Design the arm that holds a cable tray beside an overhead beam. It stands out square from the beam's vertical side, a steel wall 200 high whose top and bottom edges are rounded to a radius of 16, with its top flush with the beam's top. Measure out from that side and across from the bracket's centreline.

The tray is 200 wide with its middle 345 out. Two lengths of tray can meet on one bracket, so there are four M6 screws from above, at 267 and 423 out and 30 either side of the centreline. A small sensor box goes on the flank that faces the −y end, on two M5 screws at 56 and 124 out, 40 below the top. Tray, chain and cables weigh little, but reckon with a fitter putting 1 kN on the outer end. Keep within 500 out. Ten go into each machine, 120 a year, and only one of the ten carries the box.

Two tray ends on one bracket set the width. The screw rows are 60 apart and need flat steel under them. An 80 wide section with a 6 mm wall has 56 mm of flat between its rounded corners, so the rows would land on the curve. I take 120 x 80 x 6 hollow section in S235, with 96 mm of flat.

Strength comes free with that: 1 kN at 465 mm on a section modulus of about 54,000 mm³ is 8.6 MPa. The length of 465 carries the tray's outer edge, at 445, with 20 to spare.

The 6 mm wall is tapped directly, one diameter of thread for M6, so nothing has to be held inside the tube. Each piece is sawn square, drilled in one jig and welded to the beam. The beam's rounded edge leaves the top wall 3.5 to 16 mm clear of the steel, so the weld runs along the flanks and the underside only. With a 4 mm throat these three runs have a section modulus of about 8,600 mm³, and 1 kN at 465 mm puts 54 MPa on them, where a fillet on S235 may bear about 200. All ten get the sensor box holes, so there's a single part to stock and none to mix up.

The part in FreeCAD (millimetres):

```python
"""Tray bracket."""

import FreeCAD as App
import Part
from FreeCAD import Vector

DOWN = Vector(0, 0, -1)
X = Vector(1, 0, 0)
Y = Vector(0, 1, 0)
Z = Vector(0, 0, 1)


def corners(x, y):
    return [(a, b) for a in (-x, x) for b in (-y, y)]


EDGE_BREAK = 0.3
BEAM = (350, 200, 8)
BRACKET, BRACKET_LENGTH = (120, 80, 6), 465
BRACKET_HOLE = 30
TRAY_X = 520
TRAY_SCREW_OUT = 78  # the heads stand beside the chain
SENSOR_BOX, SENSOR_BOX_OUT = (50, 50, 40), 90
SENSOR_BOX_SEAT = App.Placement(Vector(SENSOR_BOX_OUT, -BRACKET[0] / 2, 0), App.Rotation(Z, -X, -Y, "ZXY"))
UNIT_EAR = 9


def holes(plane, points, d, depth):
    return [
        Part.makeCylinder(d / 2, depth, Vector(x, y, 0), DOWN).transformed(plane.toMatrix())
        for x, y in points
    ]


def about(size):
    return -size / 2, size / 2


def top(height):
    return App.Placement(Vector(0, 0, height), App.Rotation())


def rounded_bar(w, h, radius, length):
    bar = Part.makeBox(length, w, h, Vector(0, -w / 2, -h / 2))
    long_edges = [e for e in bar.Edges if abs(e.CenterOfMass.x - length / 2) < 1e-3]
    return bar.makeFillet(radius, long_edges)


def hollow(section, length):
    """A length of cold-formed hollow section along x, with the edges of its ends broken."""
    w, h, wall = section
    outside = rounded_bar(w, h, 2 * wall, length)
    inside = rounded_bar(w - 2 * wall, h - 2 * wall, wall, length)
    tube = outside.cut(inside)
    end_edges = [e for e in tube.Edges if abs(e.CenterOfMass.x - length / 2) > length / 2 - 1e-3]
    return tube.makeChamfer(EDGE_BREAK, end_edges)


def unit_holes(size):
    return [(0, v) for v in about(size[1] + 2 * UNIT_EAR)]


def shifted(points, *places):
    return [(x + u, y + v) for u, v in places for x, y in points]


part = hollow(BRACKET, BRACKET_LENGTH)
part = part.cut(
    holes(top(BRACKET[1] / 2), shifted(corners(TRAY_SCREW_OUT, BRACKET_HOLE), (TRAY_X - BEAM[0] / 2, 0)), 6, BRACKET[2])
    + holes(SENSOR_BOX_SEAT, unit_holes(SENSOR_BOX), 5, BRACKET[2])
)

result = part
Part.show(result)
```
